On a spraying drone this piece holds the spray tip to the nozzle body and comes off by hand, in gloves, whenever a tip clogs. The body is 18 mm round with two opposite 4 mm lugs that reach out to a 10.8 mm radius, centred 5.5 mm above its end; below that end come a 2 mm gasket, a 1 mm strainer flange and another 2 mm gasket, each gasket to be squeezed by 0.4 mm, and then the tip's flange, 15 mm across and 2 mm thick, with a 12.4 mm body that has flats 10 mm apart. The fan spreads along the tip's flats, and they must set it in line with the two lugs each time; the liquid reaches 3.5 bar with crop chemicals in it, and 10,000 a year are wanted.

A screw cap would stop at a different angle each time, so this is a bayonet: 55 degrees of turn always end in the same place. The floor has an opening of 12.6 mm with flats 10.2 mm apart, which takes the tip's flats and so aims the fan.

Each lug enters a slot and runs up a ramp that squeezes the gaskets. It passes a crest and drops 0.3 mm into its seat, so vibration can't turn the cap back. At 3.5 bar the liquid pushes on the 17 mm gasket with 79 N, or 40 N a lug, on top of the gaskets' own squeeze.

The lugs slide under load at every cleaning, so I mould the cap in acetal, which is slippery and springs back after the crest. The lug tracks are windows right through the wall, each formed by a slide.

The cap is 25 mm across and 20.7 mm long. Two wings, 32 mm over their tips, give gloved fingers a hold.

The part in build123d (millimetres):

```python
"""Nozzle cap. A bayonet cap whose flats set the tip's fan across the line of flight.

Heights count from the pivot that the nozzle hangs on, so the body's end lies at z = -72; the seated lugs lie along x.
"""

import math
from build123d import *

def sin(degrees):
    return math.sin(math.radians(degrees))


def tan(degrees):
    return math.tan(math.radians(degrees))


UP, DOWN = (Align.CENTER, Align.CENTER, Align.MIN), (Align.CENTER, Align.CENTER, Align.MAX)
DRAFT = 1
BORE_DRAFT = 0.6
CAP_GASKET_T = 2
CAP_SQUEEZE = 0.4
STRAINER_T = 1
GASKET_ROOM = CAP_GASKET_T - CAP_SQUEEZE
NOZZLE_D = 18
NOZZLE_END = -72
LUG_D, LUG_Z, LUG_REACH, CAP_TURN, CAP_DETENT = 4, -66.5, 10.8, 55, 0.3  # the cap's bayonet
TIP_D, TIP_BODY, TIP_FLATS, NOZZLE_CAP_D = 15, 12.4, 10, 25  # ISO 8169 flat-fan tip: flange, body, flats
TIP_Z = NOZZLE_END - STRAINER_T - 2 * GASKET_ROOM
NOZZLE_CAP_TOP, NOZZLE_CAP_FLOOR = LUG_Z + 6, TIP_Z - 2


def post(d, height, draft=DRAFT, mode=Mode.ADD):
    """A drafted boss or cored hole that narrows away from its root; a negative height points down."""
    tip = d / 2 - abs(height) * tan(draft)
    return Cone(d / 2, tip, height, align=UP, mode=mode) if height > 0 else Cone(tip, d / 2, -height, align=DOWN, mode=mode)


def flare(d, length, draft=BORE_DRAFT, mode=Mode.SUBTRACT):
    """A cored bore that widens from its floor toward its mouth."""
    return Cone(d / 2, d / 2 + length * tan(draft), length, align=UP, mode=mode)


def bayonet_window():
    """On the +x side of the cap: a ramp that squeezes the gaskets, a crest, and the lug's seat behind it."""
    seat, far = LUG_D / 2 + 0.05, LUG_REACH * sin(CAP_TURN)
    with BuildPart() as window:
        with BuildSketch(Plane.YZ.shift_origin((0, 0, LUG_Z - 0.05))):
            Circle(seat)
            Polygon((0, -seat - CAP_DETENT), (far, -seat - CAP_DETENT), (far, seat + 3 * CAP_SQUEEZE), (seat, seat - CAP_DETENT), (0, seat - CAP_DETENT), align=None)
            with Locations((0, -CAP_DETENT)):
                Circle(seat)
        extrude(amount=NOZZLE_CAP_D)
    return window.part


def lug_ways():
    with BuildPart() as ways:
        with BuildSketch(Plane.XY.offset(NOZZLE_CAP_TOP)):
            Rectangle(2 * LUG_REACH + 0.5, LUG_D + 0.6, rotation=CAP_TURN)
        extrude(amount=LUG_Z - LUG_D / 2 - CAP_DETENT - 0.1 - NOZZLE_CAP_TOP, taper=BORE_DRAFT)
    return ways.part


def tip_outline(play=0):
    with BuildSketch() as outline:
        Circle((TIP_BODY + play) / 2)
        Rectangle(TIP_D, TIP_FLATS + play, mode=Mode.INTERSECT)
    return outline.sketch


depth, low = NOZZLE_CAP_TOP - NOZZLE_CAP_FLOOR, NOZZLE_CAP_FLOOR - 3
with BuildPart() as cap:
    with Locations((0, 0, NOZZLE_CAP_TOP)):
        post(NOZZLE_CAP_D, -depth - 3, 3)
    with BuildSketch(Plane.XY.offset(NOZZLE_CAP_TOP)):
        SlotOverall(NOZZLE_CAP_D + 7, 3, rotation=90)  # wings
    extrude(amount=-depth - 3, taper=DRAFT)
    with Locations((0, 0, NOZZLE_CAP_FLOOR)):
        flare(NOZZLE_D + 0.1, depth)
    extrude(Pos(0, 0, low) * tip_outline(0.2), amount=3, mode=Mode.SUBTRACT)
    add(lug_ways(), mode=Mode.SUBTRACT)
    with PolarLocations(0, 2):
        add(bayonet_window(), mode=Mode.SUBTRACT)

result = cap.part
```
